An outfeed conveyor stands on a welded frame. Along each long side a top member joins two legs and holds one foot of a fixed gantry, whose head travels from side to side.

- Legs: 60 × 60 mm steel tube, centres 1,510 mm apart. Their tops are 60 mm below the underside of a 2 mm cover sheet, which rests on this member.
- The ends finish flush with the legs' outer faces.
- Gantry foot: two M6 × 16 screws from above, 115 and 165 mm from the first leg's centre, on the member's centre line. They pass through the 8 mm foot and the cover sheet.
- No access from below once the frame is covered.
- In the gantry's hardest stop each screw is pulled upward with up to 2.5 kN.
- 60 a year. Indoor use.

The gap between leg and cover is 60 mm, and the legs are 60 mm wide, so 60 × 60 tube fits with no packing. It is S235 like the legs, sawn to 1,510 + 60 = 1,570 mm and square at the ends.

The gantry's screws decide the wall. After foot and sheet, 6 mm of each M6 × 16 is left, and a 6 mm wall uses exactly that, with six turns. At 2.5 kN the thread sees roughly 2,500 / (π × 5 × 6 / 2) = 53 N/mm² in shear, which S235 takes. A thin-walled tube would need inserts or nuts that nobody could reach later.

Only the top wall is drilled. Both screws lie within 165 mm of a leg, so the gantry's jerks go down that leg and hardly bend the long span.

The model, in OpenSCAD:

```openscad
// Far stringer: the frame's top member, along X, with its centre line on y = z = 0 and its top toward +Z. The first leg's centre is at x = -3100.

$fn = 96;

eps = 0.01;

TUBE = 60;
TUBE_WALL = 6;  // the wall holds threads to M6
TUBE_CORNER = 9;
GRID = 40;
FAR_LEGS = [-3100, -1590];
GANTRY_X = -2920;

sole_screws = [for (d = [-1, 1]) GANTRY_X - GRID + d * 25];

module rounded_square(size, radius) {
    offset(r = radius)
        square(size - 2 * radius, center = true);
}

// A square tube along X.
module square_tube(start, end, size = TUBE, wall = TUBE_WALL, corner = TUBE_CORNER) {
    translate([start, 0, 0])
        rotate([90, 0, 90])
            linear_extrude(height = end - start)
                difference() {
                    rounded_square(size, corner);
                    rounded_square(size - 2 * wall, corner - wall);
                }
}

difference() {
    square_tube(FAR_LEGS[0] - TUBE / 2, FAR_LEGS[1] + TUBE / 2);

    for (x = sole_screws)
        translate([x, 0, TUBE / 2 - TUBE_WALL - eps])
            cylinder(d = 6, h = TUBE_WALL + 2 * eps);
}
```
